A knee motor on a walking exoskeleton carries its brake and encoder on top, and they need a cover that also holds the motor's end shield in place. Forty are needed a year.

Heights are from the end shield's top face:
- the shield's rim, 50.8 mm outside, is to be pressed down;
- the motor can around it has an M52 × 1 female thread from 3 to 8, and its rim, 55 mm outside, is at 8;
- the brake is 40 mm across and 32 high, and gives off 7 W;
- the encoder on it is 37 mm across and ends at 40, and the turning shaft ends at 41;
- a 2.5 mm lead climbs beside the brake, centred 21.4 mm from the axis.

It is used indoors, close to the wearer's clothes.

The cap has to do two things at once: press on the shield and close the can. So its lower lip reaches right down to the shield's face, while its flange stays 0.2 mm above the can's rim. The lip always seats first, and the thread's pull goes into the shield.

The bore is 46.4 mm. Round a 40 mm brake that leaves 3.2 mm, which passes the 2.5 mm lead: its outer side is at 22.65 mm radius, against 23.2. The wall above is 1.55 mm and the closed end 2.5 mm. The inside is 58.5 mm deep, well past the shaft's end.

It is turned, bored and threaded from 6061 bar in two set-ups. Aluminium leads the brake's 7 W outward, and at 40 a year bar needs no tooling. The outside is smooth, with chamfered edges and no openings, so clothes don't catch. There are no spanner holes, so it has to be gripped round its outside.

The model, in build123d:

```python
"""Knee motor cap. z runs up from the motor's base, so the end shield's top face, from which the brief's heights count, is at z = 60."""

from math import radians, tan
from build123d import *

LEAD_IN = 0.4
PITCH = {3: 0.5, 4: 0.7, 5: 0.8, 6: 1.0, 14: 1.0, 18: 1.0}  # M14 and M18 are fine threads
TAP_DRILL = {3: 2.5, 4: 3.3, 5: 4.2, 6: 5.0, 14: 13.0, 18: 17.0}
CAN_D = 55
CAN_TOP = 68
CAN_THREAD = 52
SHIELD_TOP = 60


def outline(*corners):
    """A sketch through corners (x, y) or (x, y, radius)."""
    points = [c[:2] for c in corners]
    turn = sum(a[0] * b[1] - a[1] * b[0] for a, b in zip(points, points[1:] + points[:1]))
    with BuildSketch() as sk:
        Polygon(*(points if turn > 0 else points[::-1]), align=None)
        for c in corners:
            if len(c) > 2 and c[2]:
                fillet(sk.vertices().sort_by_distance((c[0], c[1], 0))[0], c[2])
    return sk.sketch


def turn(profile, mode=Mode.ADD):
    """Revolves corners (radius, z) about z."""
    revolve(Plane.XZ * outline(*profile), Axis.Z, mode=mode)


def drill_depth(h):
    """How far the drill's full diameter goes in a blind hole."""
    return h.depth + {"tap": 2 * PITCH.get(h.d, 0), "ream": 1}.get(h.kind, 0)


def has_lead_in(h):
    return h.kind in ("ream", "seat") and h.d > 7


def bore(holes):
    """Cuts these holes from the part in hand."""
    tools = []
    for h in holes:
        r = h.d / 2
        if h.sunk:
            mouth = [(h.head[0] / 2, 0), (r, h.head[1])]
        elif h.head:
            mouth = [(h.head[0] / 2, 0), (h.head[0] / 2, h.head[1]), (r, h.head[1])]
        else:
            mouth = [(r + LEAD_IN, 0), (r, LEAD_IN)] if has_lead_in(h) else [(r, 0)]
        core = TAP_DRILL[h.d] / 2 if h.kind == "tap" else r - 0.15 if h.kind == "ream" else r
        foot = [(r, h.depth)] + ([] if h.through or core == r else [(core, h.depth), (core, drill_depth(h))])
        tip = foot[-1][1] + (0 if h.through or h.kind in ("seat", "flat") else core * tan(radians(20)))
        face = Face(Wire.make_polygon([(x, 0, z) for x, z in [(0, 0), *mouth, *foot, (0, tip)]]))
        tools.append(Solid.revolve(face, 360, Axis.Z).moved(Plane(h.at, z_dir=h.along).location))
    if tools:
        add(tools, mode=Mode.SUBTRACT)


CAP_NOSE = [(23.2, SHIELD_TOP), (25.2, SHIELD_TOP), (25.2, SHIELD_TOP + 2.2), (CAN_THREAD / 2, SHIELD_TOP + 3), (CAN_THREAD / 2, CAN_TOP - 1.8), (25.2, CAN_TOP - 1.8), (25.2, CAN_TOP + 0.2), (CAN_D / 2, CAN_TOP + 0.2)]
KNEE_CAP_PROFILE = [*CAP_NOSE, (CAN_D / 2, 71), (26, 76), (26, 81), (24.75, 82), (24.75, 119.5), (23.25, 121), (0, 121), (0, 118.5), (23.2, 118.5)]
profile = KNEE_CAP_PROFILE
holes = ()

with BuildPart() as p:
    turn(profile)
    bore(holes)

result = p.part
```
